A servo of 3.4 N m moves a robot's forearm through a push rod, and a lever on its horn must turn that torque into push and pull at 40 mm from the shaft, the same length as the forearm's tail. The horn is 20 mm across, with four M3 threads 3 mm deep on a 14 mm circle and a central screw head of 5.7 mm; the rod runs on the side away from the horn, on a ball bearing clamped to the lever by an M4 screw, with its balls 2.5 mm from the lever's face. The rod's force is 85 N when it stands square to the lever and rises to 218 N when it is 67° off square, in either direction; 2,000 a year.

The forces lie almost in one plane, so a flat lever is enough, laser-cut from 2 mm 5052 sheet. Only the pin hole is reamed, to 4.1 mm, because play there would show at the end of the forearm.

The outline follows the load. It is 23 mm wide round the horn, where the bending moment is largest, and tapers to 13 mm round the pin. Four 3.4 mm holes take the horn screws, and a 6.5 mm hole clears the central screw's head.

The rod pulls 3.5 mm beside the lever's middle plane, and that decides the thickness. Of the 218 N, 200 N acts along the lever and bends it sideways with 700 N mm. Across the 8.9 mm left beside the pin hole this gives 118 MPa, plus 11 MPa of direct stress. 5052-H32 yields at 160 MPa or more, so 2 mm holds.

CAD program (build123d, mm):

```python
"""Crank."""

import math
from build123d import *

THICK = 2
M3_FREE = 3.4
PIN_HOLE = 4.1  # reamed, for an M4 pivot screw
HORN_CIRCLE = 14
HUB_HOLE = 6.5
CRANK_L = 40


def polar(r, *angles):
    return [(r * math.cos(math.radians(a)), r * math.sin(math.radians(a))) for a in angles]


HORN_HOLES = polar(HORN_CIRCLE / 2, 45, 135, 225, 315)
CUT = Mode.SUBTRACT


def outline(*corners):
    """A polygon; a third number rounds that corner."""
    turn = sum(a[0] * b[1] - b[0] * a[1] for a, b in zip(corners, corners[1:] + corners[:1]))
    with BuildSketch() as sketch:
        Polygon(*[c[:2] for c in (corners if turn > 0 else corners[::-1])], align=None)
        for x, y, *r in corners:
            if r:
                fillet(sketch.vertices().sort_by_distance((x, y, 0))[0], r[0])
    return sketch.sketch


def holes(d, places):
    with BuildSketch() as sketch:
        with Locations(*places):
            Circle(d / 2)
    return sketch.sketch


def taper(a, ra, b, rb):
    """Two circles and their outer tangents."""
    way = math.degrees(math.atan2(b[1] - a[1], b[0] - a[0]))
    spread = math.degrees(math.acos((ra - rb) / math.dist(a, b)))
    touch = lambda c, r, s: tuple(u + v for u, v in zip(c, polar(r, way + s * spread)[0]))
    with BuildSketch() as sketch:
        add(outline(touch(a, ra, -1), touch(b, rb, -1), touch(b, rb, 1), touch(a, ra, 1)))
        add(holes(2 * ra, [a]))
        add(holes(2 * rb, [b]))
    return sketch.sketch


with BuildPart() as crank:
    with BuildSketch():
        add(taper((0, 0), 11.5, (CRANK_L, 0), 6.5))
        Circle(HUB_HOLE / 2, mode=CUT)
        add(holes(M3_FREE, HORN_HOLES), mode=CUT)
        add(holes(PIN_HOLE, [(CRANK_L, 0)]), mode=CUT)
    extrude(amount=THICK)

result = crank.part
```
